Please design the input pinion that takes a servo motor's torque into a robot joint's reducer. It must come off from the front, without opening the motor.

Take the motor shaft's shoulder as datum. The shaft end is 22 h6 and 40 mm long, with a 6 × 6 × 25 key centred at 20 mm, an M6 centre thread, and a 1.5 mm fillet at the 28 mm shoulder. The reducer's gears mesh from 55 to 68 mm. They need module 1.25, 20 teeth, 20° and a profile shift of +0.5.

Peak torque is 23.3 N m, reversing, at up to 3,000 rpm in grease, with an axial push of 343 N towards the motor. We build 4,000 motors a year, with one pinion each.

At peak torque the teeth carry 23.3 / 0.0125 = 1,864 N. Over 13 mm of face that is 1,864 / (13 × 1.25) × about 3 for tooth form, or 340 MPa at the roots. This calls for a case-hardened gear, so I use 16MnCr5, turned, its teeth milled with a form cutter, hardened and ground.

The root circle is only 23.1 mm, so the 22 mm bore must end before the teeth. It is 41 mm deep, inside a 38 mm sleeve that keeps 5 mm of wall over the keyway. A cone leads down from the sleeve to the 28.75 mm tips.

All 13 mm of the face must be full involute. The tooth spaces therefore run out behind it, up the cone on a 10 mm arc, so the cutter needs no room in the face. A pointed 60° cutter follows that arc with its tip. A disc cutter that mills the teeth, or a wheel that grinds their flanks, may be no larger than 20 mm in diameter. A usual 50 mm hob would cut 6 mm deep into the end of the sleeve, where the arc cuts 3.4 mm.

The bore's mouth is relieved to clear the shoulder's fillet. A wider ring at the end of the keyway gives the slotting tool's chips room. One M6 screw with a 1.2 mm washer holds the pinion, its head sunk flush in the tip.

The part in build123d (millimetres):

```python
"""Pinion."""

import math
from build123d import *

CLEAR = {3: 3.4, 4: 4.5, 6: 6.6}
LEAD = 0.5  # lead-in chamfer
SHAFT_END_D = 22
SHOULDER_FILLET = 1.5  # behind the pinion, hardened and ground; at peak torque it bears 190 MPa
PINION_KEY = (6, 25, 3.5)
MODULE, TEETH, SHIFT = 1.25, 20, 0.5
PINION_L, PINION_COLLAR_D, PINION_COLLAR_L, SLEEVE_D, SLEEVE_L, CONE_END = 68, 42.5, 18, 38, 47, 55
TIP_D, ROOT_D = MODULE * (TEETH + 2 + 2 * SHIFT), MODULE * (TEETH - 2.5 + 2 * SHIFT)
FACE_W = PINION_L - CONE_END  # all of it is involute: at 23.3 N m the roots bear 340 MPa and the flanks 1,100
RUN_OUT_R, RUN_OUT_FLOOR, CUTTER_ANGLE = 10, 0.4, 60  # behind the face the tooth spaces climb the cone on the cutter's arc
PINION_BORE_L, KEYWAY_L, KEYWAY_R, PINION_SINK, PINION_SINK_D = 41, 33, 13.8, 7.2, 10.5
HIGH = (Align.CENTER, Align.CENTER, Align.MAX)
CUT, OWN = Mode.SUBTRACT, Mode.PRIVATE


def tan(degrees):
    return math.tan(math.radians(degrees))


def polar(r, angle):
    return r * math.cos(math.radians(angle)), r * math.sin(math.radians(angle))


def level(z):
    return Plane.XY.offset(z)


def at(points, z):
    return Locations(*[(x, y, z) for x, y in points])


def section(profile):
    with BuildSketch(Plane.XZ) as half:
        Polygon(*profile, align=None)
    return half.sketch


def turned(profile, mode=Mode.ADD):
    revolve(section(profile), axis=Axis.Z, mode=mode)


def bored(profile):
    """Takes away all between the profile and the axis."""
    turned([(0, profile[0][1]), *profile, (0, profile[-1][1])], CUT)


def hole(d, depth):
    Cylinder(d / 2, depth, align=HIGH, mode=CUT)


def tooth_space(teeth, thin=0.0, shallow=0.0, shift=0.0):
    """One involute tooth space of 20 degrees, on the x axis."""
    pitch, root, tip = MODULE * teeth / 2, MODULE * (teeth / 2 - 1.25 + shift) + shallow, MODULE * (teeth / 2 + 1 + shift) + 0.45
    base = pitch * math.cos(math.radians(20))
    involute = lambda r: math.degrees(math.sqrt(max(r * r / base**2 - 1, 0)) - math.acos(min(base / r, 1)))
    half = lambda r: 90 / teeth + involute(r) - involute(pitch) - math.degrees(thin / r + 2 * shift * tan(20) / teeth)
    foot = root + 0.45
    with BuildSketch() as space:
        with BuildLine():
            for side in (1, -1):
                ThreePointArc(*[polar(r, side * half(r)) for r in (foot, (foot + tip) / 2, tip)])
            ThreePointArc(polar(foot, half(foot)), (root, 0), polar(foot, -half(foot)))
            Line(polar(tip, half(tip)), polar(tip, -half(tip)))
        make_face()
    return space.sketch


PINION_OUTSIDE = [(TIP_D / 2 - 0.3, PINION_L), (TIP_D / 2, PINION_L - 0.3), (TIP_D / 2, CONE_END), (SLEEVE_D / 2, SLEEVE_L), (SLEEVE_D / 2, PINION_COLLAR_L + 2.5),
                  (PINION_COLLAR_D / 2, PINION_COLLAR_L), (PINION_COLLAR_D / 2, LEAD), (PINION_COLLAR_D / 2 - LEAD, 0)]
PINION_BORE = [(SHAFT_END_D / 2 + SHOULDER_FILLET + 0.1, 0), (SHAFT_END_D / 2, SHOULDER_FILLET + 0.1), (SHAFT_END_D / 2, PINION_BORE_L)]
CHIP_ROOM = (KEYWAY_R + 0.2, KEYWAY_L, KEYWAY_L + 4)


def run_out():
    """The groove behind a tooth space. Its flanks are those of a pointed cutter"""
    depth, sections = 6, []
    for swing in (90, 75, 60, 45, 30, 10):  # where round its cone the cutter touches
        ahead, aside = polar(depth * tan(CUTTER_ANGLE / 2), swing)
        sag, run = polar(RUN_OUT_R, math.degrees(math.atan(ahead / depth / tan(CUTTER_ANGLE / 2) ** 2)))
        edge, slant = RUN_OUT_FLOOR / 2, math.hypot(depth, ahead)
        with BuildSketch(Plane(origin=(ROOT_D / 2 + RUN_OUT_R - sag, 0, CONE_END - run), x_dir=(depth, 0, -ahead), z_dir=(ahead, 0, depth)), mode=OWN) as s:
            Polygon((0, -edge), (slant, -edge - aside), (slant, edge + aside), (0, edge), align=None)
        sections.append(s.sketch)
    with BuildPart() as p:
        loft(sections)
    return p.part


with BuildPart() as p:
    turned([(0, PINION_L), *PINION_OUTSIDE, (0, 0)])
    bored(PINION_BORE)
    bored([(CHIP_ROOM[0], CHIP_ROOM[1]), (CHIP_ROOM[0], CHIP_ROOM[2])])
    with at([(0, 0)], PINION_L):
        hole(PINION_SINK_D, PINION_SINK)
        hole(CLEAR[6], PINION_L - PINION_BORE_L)
    Box(PINION_KEY[0], KEYWAY_R, KEYWAY_L, align=(Align.CENTER, Align.MIN, Align.MIN), mode=CUT)
    with BuildSketch(level(CONE_END)):
        with PolarLocations(0, TEETH):
            add(tooth_space(TEETH, shift=SHIFT))
    extrude(amount=FACE_W, mode=CUT)
    with PolarLocations(0, TEETH):
        add(run_out(), mode=CUT)

result = p.part
```
